Five batteries stand side by side in a mower's electrics box, forming a block 385 mm wide, 181 mm deep and 167 mm high that weighs 30 kg. This part holds the block down and sideways while the machine stands across a 55 degree bank, which puts 240 N on one side, through foam pads that are 4 mm thick when squeezed. The bay is 472 mm wide inside; its floor has a 6.6 mm hole 221 mm either side of the middle that can be reached only from below, and the battery posts lie within 20 mm of the rear edge. 300 a year.

A single strap over the middle can hold the block in both directions, and leaves the posts at the rear free. I fold it from 5 mm S235, 40 mm wide, to a hat. Inside it measures 393 x 171 mm: the batteries plus 4 mm for the pads on top and at each end. The foam takes up the scatter in the batteries' sizes.

The feet reach out to 233 mm from the middle and clear the bay's sides by 3 mm. They are tapped M6, so the bolts come up from below and nobody has to hold a nut inside.

Sideways, 240 N acts at half the height, 84 mm up. If one leg took all of it as a cantilever, that would be 20 N m on 167 mm³, or 121 MPa. In 3 mm the same leg would reach about 335 MPa and bend.

CAD program (CadQuery, mm):

```python
"""Battery clamp."""

import cadquery as cq

PLATE = 5
BATTERY, BATTERY_X = (77, 181, 167), (-154, -77, 0, 77, 154)
PAD_GAP = 4
CLAMP_X, CLAMP_W, CLAMP_BOLT_X = BATTERY_X[-1] + BATTERY[0] / 2 + PAD_GAP, 40, 221

top = BATTERY[2] + PAD_GAP + PLATE
r_in, r_out = PLATE, 2 * PLATE  # bend radii

half = (
    cq.Workplane("XZ")
    .moveTo(0, top)
    .lineTo(CLAMP_X + PLATE - r_out, top)
    .tangentArcPoint((r_out, -r_out))
    .lineTo(CLAMP_X + PLATE, PLATE + r_in)
    .tangentArcPoint((r_in, -r_in))
    .lineTo(CLAMP_BOLT_X + 12, PLATE)
    .lineTo(CLAMP_BOLT_X + 12, 0)
    .lineTo(CLAMP_X + r_out, 0)
    .tangentArcPoint((-r_out, r_out))
    .lineTo(CLAMP_X, top - PLATE - r_in)
    .tangentArcPoint((-r_in, r_in))
    .lineTo(0, top - PLATE)
    .close()
    .extrude(CLAMP_W / 2, both=True)
)

clamp = (
    half.mirror("YZ", union=True)
    .faces("<Z")
    .workplane(origin=(0, 0, 0))
    .pushPoints([(-CLAMP_BOLT_X, 0), (CLAMP_BOLT_X, 0)])
    .hole(6)  # M6, bolted from below
)

result = clamp
```
